A hollow steel post on a driverless truck carries its sensors at the top. This plate closes the post and holds a lidar and a camera arm in front of it. Lengths are from the post's front face, widths from its centre line.

- The post is mild steel, 60 mm deep, 100 wide, with 5 mm walls.
- The lidar's axis lies 66 mm ahead. It weighs 1.75 kg and is held from below by M5 screws, 45 mm either side of its axis in both directions. Between it and this plate, on the same screws, lies a steel levelling plate of 138 × 110 × 4 mm, 0.47 kg.
- Its scan plane must be levelled after fitting, then stay put.
- The camera arm lies against the plate's underside, on M5 × 8 screws at 15 and 43 mm ahead, 19 mm either side. It weighs 1.2 kg with its camera and lamp, centred 165 mm ahead.
- The lidar's cable leaves the post upward through an M12 × 1.5 gland.
- 300 a year.

Lidar, levelling plate and arm bend the plate with about 3.4 N m at the post's front, which is only 5 MPa in a plate 112 × 6 mm. The threads set the thickness: 6 mm gives the arm's M5 screws six turns. S235 welds to the post and is cheap to laser-cut.

The plate is 184 mm long. It stands 3 mm past the post behind and 6 mm at the sides, which leaves a ledge for the weld, and ends 10 mm beyond the lidar's front screws.

Four holes of 6.5 mm give the lidar's screws room to lean. Between them are four M5 threads, 30 mm ahead of and behind the axis, for set screws that push the lidar up by its levelling plate while its own screws pull it down. That levels and locks it. The gland's hole lies over the post's hollow, 43 mm behind the front face.

The model, in FreeCAD:

```python
"""Head plate. x runs ahead, with the post's front face at x = 337; z = 0 is the underside, which lies on the post."""

import FreeCAD as App
import Part
from FreeCAD import Vector

RAIL_D = 103
MAST_FRONT = 148
MAST_BACK = MAST_FRONT + RAIL_D
TIE_T = 15
TIE_PAD_T = 5
TIE_X = MAST_BACK + TIE_PAD_T
BULKHEAD_X = TIE_X + TIE_T
POST_LUG_T = 6
POST_X = BULKHEAD_X + POST_LUG_T
HEAD_T = 6
HEAD_WAY = (294, 0)
LIDAR_X = 403
LIDAR_SCREW = (45, 45)
HEAD_ARM_SCREWS = [(x, y) for x in (352, 380) for y in (-19, 19)]


def corners(u, v):
    return [(-u, -v), (u, -v), (u, v), (-u, v)]


def holes(spots, d):
    return [Part.makeCylinder(d / 2, HEAD_T + 2, Vector(x, y, -1)) for x, y in spots]


LIDAR_SCREWS = [(LIDAR_X + x, y) for x, y in corners(*LIDAR_SCREW)]
LEVEL_SCREWS = [(LIDAR_X + x, y) for x, y in corners(LIDAR_SCREW[0] - 15, LIDAR_SCREW[1])]  # jack the scan plane level

plate = Part.makeBox(LIDAR_X + 55 - (POST_X - 3), 112, HEAD_T, Vector(POST_X - 3, -56, 0))
plate = plate.makeFillet(8, [e for e in plate.Edges if e.BoundBox.ZLength > HEAD_T / 2])
plate = plate.cut(holes([HEAD_WAY], 12))  # M12 x 1.5 for the cable gland
plate = plate.cut(holes(LIDAR_SCREWS, 6.5))
plate = plate.cut(holes(HEAD_ARM_SCREWS + LEVEL_SCREWS, 5))

result = plate
Part.show(result)
```
